Two legs push rubber boots to the floor to park a server lift. Each slides upright in a steel box tube, 21 × 41 mm inside with 2 mm corner radii and the long side fore and aft. A 19.05 mm round cross bar joins the legs and moves them; its axis is the datum. The tube's mouth is 15.7 mm above it with the brake off and 48.5 mm with it set, and the tube is closed 121.6 mm above it with the brake off. The boot's pocket is 66 × 19 mm, with its floor 22.5 mm below the datum and lips that snap over a foot 17 mm high. A leg carries up to 1.2 kN, with 0.7 kN of sideways grip at the floor, which is 32.5 mm below the datum. The cross bar must not slip out. Dry floors; 800 legs a year.

The leg is a stem with a foot, in one flat piece of 19.05 mm mild steel. It is laser cut with stock on the guide edges, which are then milled, because they set the fit: the stem is 39.5 mm wide. EN 10219 lets the tube be 0.5 mm smaller outside and each wall 0.2 mm thicker, which leaves 40.1 mm inside. There the stem still runs 0.3 mm off each wall, while one of 40.4 mm, which has that gap in a tube of nominal size, would jam by 0.3 mm. In a nominal tube the stem has 1.5 mm of play fore and aft, less than the 1.95 mm that its thickness leaves sideways. Paint would rub off in the tube, so the leg is zinc plated.

Chamfers of 2 mm along the stem clear the tube's round corners. The stem rises 118 mm above the bar, 3.6 mm short of the closed end with the brake off, and keeps 69 mm in the tube when set.

The foot, 66 × 17 mm, fills the boot's pocket. A 19.4 mm hole takes the cross bar, and an M6 thread from the sole up into that hole takes a set screw that holds it.

Sideways grip bends the stem at the tube's mouth: 0.7 kN × 81 mm gives about 25 MPa.

The part in OpenSCAD (millimetres):

```openscad
/* Brake leg. Slides in a guide tube; the shoe at its foot takes the boot. */

$fn = 96;
EPS = 0.01;

T19 = 19.05;

// EN 10219
GUIDE_H = 45;
GUIDE_WALL = 2;
STEM = GUIDE_H - 2 * GUIDE_WALL - 1.5;  // the legs' milled edges run in the tube, 0.3 off each wall of the tightest, 40.1 inside
// the legs clear the tube's round corners and its seam
STEM_TOP = 118;
STEM_CHAMFER = 2;
CHAMFER_START = 8;
CHAMFER_ASIDE = 1.5;
BRAKE_X = 228;
SHAFT_AT = [220, 200];
BAR_BORE = 19.447;
PEDAL_TURN = 35;
LEVER = 80;
LEVER_ANGLE = -126;
LINK = 93;
SHOE = [66, 17];
SOLE = 10;
OVERTRAVEL = 5;  // set by the length of the links that push the cross bar down; play, the cross bar's spring and the soles take up about 4 of it, the rest lifts the rear wheels

function knee(turn) =
    SHAFT_AT + LEVER * [cos(LEVER_ANGLE + turn), sin(LEVER_ANGLE + turn)];

function bar_height(turn) =
    knee(turn)[1] - sqrt(pow(LINK, 2) - pow(BRAKE_X - knee(turn)[0], 2));

BAR_Z = bar_height(0);
BRAKE_STROKE = BAR_Z - bar_height(PEDAL_TURN);
BOOT_LOW = BRAKE_STROKE - OVERTRAVEL;
SHOE_LOW = BOOT_LOW + SOLE - BAR_Z;

// rectangle centred on x = 0, from y = low to y = high, with round corners
module rounded_bar(width, low, high, r) {
    offset(r = r)
        offset(delta = -r)
            translate([-width / 2, low])
                square([width, high - low]);
}

module leg() {
    linear_extrude(height = T19, center = true)
        // fillets between shoe and stem
        offset(r = -2)
            offset(delta = 2)
                union() {
                    rounded_bar(SHOE[0], SHOE_LOW, SHOE_LOW + SHOE[1], 2);
                    rounded_bar(STEM, SHOE_LOW + SHOE[1] / 2, STEM_TOP, 3);
                }
}

// cross bar's bore, and the M6 hole that runs into it from the sole
module bore() {
    cylinder(h = 2 * T19, d = BAR_BORE, center = true);
}

module tapped() {
    translate([0, SHOE_LOW - EPS, 0])
        rotate([-90, 0, 0])
            cylinder(h = -SHOE_LOW + EPS, d = 6);
}

// chamfers along the stem, each with a conical run-out at its foot
module chamfers() {
    reach = STEM_CHAMFER + CHAMFER_ASIDE;
    for (x = [0, 1], z = [0, 1])
        mirror([x, 0, 0])
            mirror([0, 0, z])
                hull()
                    for (y = [CHAMFER_START, STEM_TOP + reach])
                        translate([STEM / 2 + CHAMFER_ASIDE, y, -T19 / 2 - EPS])
                            cylinder(h = reach - 0.5 + EPS, r1 = reach + EPS, r2 = 0.5);
}

difference() {
    leg();
    bore();
    tapped();
    chamfers();
}
```
